A mapping drone's autopilot sits under an opening in the fuselage's back. Design the lid; 300 are needed a year.
- Opening: 80 mm long, its lower edge level, 128 mm wide in front and 108 mm behind. The lid continues the fuselage's crown, about 40 mm high in front and 31 mm behind.
- It rests on a flat 2 mm rim. Datum: front edge of the opening, on the centreline.
- The rim holds 8 mm magnets, flush, at 7 and 73 mm aft. Each pulls 8 N on a like magnet, 2 mm thick.
- The rim has 9.4 mm through holes at 6 mm aft, 22 mm to starboard, and at 74 mm aft, 35 mm to port.
- Suction in flight: about 3 N.
- Opened by hand in the field, without tools, and it must not go on backwards.
- Every gram counts. Outdoors, dry.

Suction of 3 N against 16 N from two magnets leaves the lid almost unloaded, so I make it as light as the shape allows: a cap moulded in 45 g/l bead foam with 4 mm skin and end walls. It stops 0.6 mm short of the opening at each end.

Posts run down from the crown to the rim. Two have 8.1 × 2 mm pockets for the magnets. The other two end in cones, 9 mm across and 3 mm high, which drop into the rim's holes. A straight peg would bind when a hand lifts one end first; a cone sloped by 30° leaves its hole at a slant. The two holes are not symmetrical about the lid's middle, so a reversed lid cannot seat.

A notch 4 mm high in each lower side edge gives a finger its hold. The posts taper by 1.5° to leave the mould. The end walls are up to 40 mm high and would drag if they stood plumb, so both their faces lean inward by 1° toward the crown. This widens the gap there from 0.6 mm to 1.3 mm in front and 1.1 mm behind.

The model, in CadQuery:

```python
"""Autopilot hatch, in the fuselage's axes: X to port, Y aft, Z up. The brief's datum lies at (0, 172, 128)."""

import math
import cadquery as cq

FUSELAGE = [(-270, 2, 106, 110, 108, 0.15), (-269.5, 8, 100, 116, 108, 0.15), (-268, 15, 92, 123, 107, 0.15), (-261, 26, 79, 134, 106, 0.15),
            (-245, 39, 62, 146, 105, 0.15), (-215, 52, 44, 159, 103, 0.18), (-170, 62, 27, 170, 101, 0.25), (-110, 68, 15, 176, 100, 0.38), (-40, 70, 10, 177, 100, 0.53),
            (60, 70, 10, 174, 100, 0.53), (165, 69, 10, 168, 100, 0.53), (270, 58, 17, 157, 98, 0.45), (380, 45, 30, 142, 94, 0.38),
            (480, 35, 44, 127, 89, 0.3), (560, 30, 52, 116, 85, 0.25), (640, 23, 58, 102, 81, 0.2), (678, 17, 62, 93, 78, 0.2),
            (690, 10, 69, 85, 77, 0.2)]
CROWN, BILGE = 2.2, 2.2  # fullness above and below the widest line
SILL = 128
NOSE_SILL = 117
CHUTE_SILL = 112
SEAM = 0.6
GLUE = 0.1
ROOM_FROM = -256
BOOM_FROM = 516
BROW_Y = -236
BROW_ANGLE = 20
HATCHES = {"battery": (-280, 0, NOSE_SILL), "camera": (48, 172, SILL), "autopilot": (172, 252, SILL), "parachute": (292, 440, CHUTE_SILL)}  # from, to, sill
HATCH_WALL, HATCH_END = 4, 4
END_DRAFT = 1  # degrees: the end walls lean inward toward the crown, to leave the mould
CHUTE_RAKE = 8
MAGNETS = {"battery": ((-45.5, -195), (45.5, -195), (0, -9)), "camera": ((0, 57), (0, 165)), "autopilot": ((0, 179), (0, 245))}  # 8 N a pair
HATCH_PEGS = {"battery": ((-48, -183), (48, -183)), "camera": ((-38, 54), (35, 166)), "autopilot": ((-22, 178), (35, 246))}  # each hatch fits one way only
GRIPPED, GRIP_L, GRIP_H = ("camera", "autopilot"), 18, 4  # finger notches
MAGNET_D = 8
MAGNET_H = 2
CONE_D, CONE_H, CONE_ANGLE = 9, 3, 30  # the hatches' pegs are cones, which leave their holes at a slant


def peg(d, start, way, length, draft=2):
    """A round pin that narrows by its draft."""
    return cq.Solid.makeCone(d / 2, d / 2 - length * tan(draft), length, cq.Vector(*start), cq.Vector(*way))


def tan(degrees):
    return math.tan(math.radians(degrees))


def between(rows, at):
    """The row at that place, straight between its neighbours."""
    a, b = next(((a, b) for a, b in zip(rows, rows[1:]) if at <= b[0]), rows[-2:])
    return tuple(u + (v - u) * (at - a[0]) / (b[0] - a[0]) for u, v in zip(a, b))


def even(rows, count):
    """Rows at even steps on curves that pass through the given ones and never overshoot them."""
    steps = [math.hypot(b[0] - a[0], 3 * max(abs(v - u) for u, v in zip(a[1:4], b[1:4]))) for a, b in zip(rows, rows[1:])]
    rates = [[(v - u) / h for u, v in zip(a, b)] for a, b, h in zip(rows, rows[1:], steps)]
    slopes = [rates[0], *([2 * p * q / (p + q) if p * q > 0 else 0 for p, q in zip(a, b)] for a, b in zip(rates, rates[1:])), rates[-1]]
    out = []
    for i in range(count):
        s, k = i * sum(steps) / (count - 1), 0
        while k < len(steps) - 1 and s > steps[k]:
            s, k = s - steps[k], k + 1
        t, h = s / steps[k], steps[k]
        out.append(tuple((1 + 2 * t) * (1 - t) ** 2 * a + t * (1 - t) ** 2 * h * p + t * t * (3 - 2 * t) * b + t * t * (t - 1) * h * q
                         for a, b, p, q in zip(rows[k], rows[k + 1], slopes[k], slopes[k + 1])))
    return out


def pod_points(half, keel, spine, mid, flat=0.1):
    """Half a section as (x, z), from the edge of the flat belly to the spine."""
    turns = [math.radians(15 * k) for k in range(6)]
    low = [(half * (flat + (1 - flat) * math.sin(t) ** (2 / BILGE)), mid - (mid - keel) * math.cos(t) ** (2 / BILGE)) for t in turns]
    return low + [(half * math.cos(t) ** (2 / CROWN), mid + (spine - mid) * math.sin(t) ** (2 / CROWN)) for t in turns] + [(0, spine)]


def both_sides(points):
    return points + [(-x, z) for x, z in points[::-1] if x]


def spacing(points):
    knots = [0.0]
    for a, b in zip(points, points[1:]):
        knots.append(knots[-1] + math.dist(a, b))
    return knots


def pod(rows):
    """A smooth body along Y through rows."""
    knots, sections = spacing(both_sides(pod_points(*rows[len(rows) // 3][1:]))), []
    for y, *sizes in rows:
        points = [cq.Vector(x, y, z) for x, z in both_sides(pod_points(*sizes))]
        sections.append(cq.Wire.assembleEdges([cq.Edge.makeSpline(points, parameters=knots), cq.Edge.makeLine(points[-1], points[0])]))
    return cq.Workplane(obj=cq.Solid.makeLoft(sections))


FAIR_LINES = even(FUSELAGE, 400)


def hull_row(y, wall=0):
    """The fuselage's row at y, that far under the skin."""
    a, row, b = (between(FAIR_LINES, y + k) for k in (-1, 0, 1))
    half, keel, spine = (row[i] + way * wall * math.hypot(1, (b[i] - a[i]) / 2) for i, way in ((1, -1), (2, 1), (3, -1)))
    return y, half, keel, spine, *row[4:]


def hull():
    return pod(even(FUSELAGE, 44))


def hull_room(wall, y0, y1):
    stations = [y0, *(r[0] for r in FUSELAGE if y0 + 8 < r[0] < y1 - 8), y1]
    stations = sorted({*stations, *((a + b) / 2 for a, b in zip(stations, stations[1:]))})
    return pod(even([hull_row(y, wall) for y in stations], len(stations) + 3))


def hatch_opening(name, gap=0, bevel=0):
    y0, y1, sill = HATCHES[name]
    y0, y1, height = y0 + gap, y1 - gap, 220 - sill
    front = [(y0, sill + (BROW_Y - y0) * tan(BROW_ANGLE)), (BROW_Y, sill)] if y0 < BROW_Y else [(y0, sill)]
    above = [(y1 - height * tan(bevel), 220), (y0 + height * tan(-CHUTE_RAKE if name == "parachute" else bevel), 220)]
    return cq.Workplane("YZ", origin=(-100, 0, 0)).polyline([*front, (y1, sill), *above]).close().extrude(200)


def hatch_grip(name):
    """The finger notch through both lower edges."""
    y0, y1, sill = HATCHES[name]
    low = (GRIP_L + GRIP_H) / 2
    high = low - 2 * GRIP_H / tan(60)
    return (
        cq.Workplane("YZ", origin=(0, (y0 + y1) / 2, sill))
        .polyline([(-low, -GRIP_H), (low, -GRIP_H), (high, GRIP_H), (-high, GRIP_H)])
        .close()
        .extrude(100, both=True)
    )


name = "autopilot"

_, _, sill = HATCHES[name]
room = hull_room(HATCH_WALL, ROOM_FROM, BOOM_FROM).intersect(
    hatch_opening(name, SEAM + HATCH_END, END_DRAFT).translate((0, 0, -3))  # 3 lower, to cut clean through the underside
)
for x, y in MAGNETS[name]:
    room = room.cut(cq.Workplane(obj=peg(MAGNET_D + 9, (x, y, sill + 50), (0, 0, -1), 60, 1.5)))
for x, y in HATCH_PEGS[name]:
    room = room.cut(cq.Workplane(obj=peg(CONE_D + 4, (x, y, sill + 50), (0, 0, -1), 60, 1.5)))

magnets = (
    cq.Workplane("XY", origin=(0, 0, sill))
    .pushPoints(MAGNETS[name])
    .circle((MAGNET_D + GLUE) / 2)
    .extrude(MAGNET_H)
)
part = hull().intersect(hatch_opening(name, SEAM, END_DRAFT)).cut(room).cut(magnets)
for x, y in HATCH_PEGS[name]:
    part = part.union(cq.Workplane(obj=peg(CONE_D, (x, y, sill), (0, 0, -1), CONE_H, CONE_ANGLE)))
if name in GRIPPED:
    part = part.cut(hatch_grip(name))

result = part
```
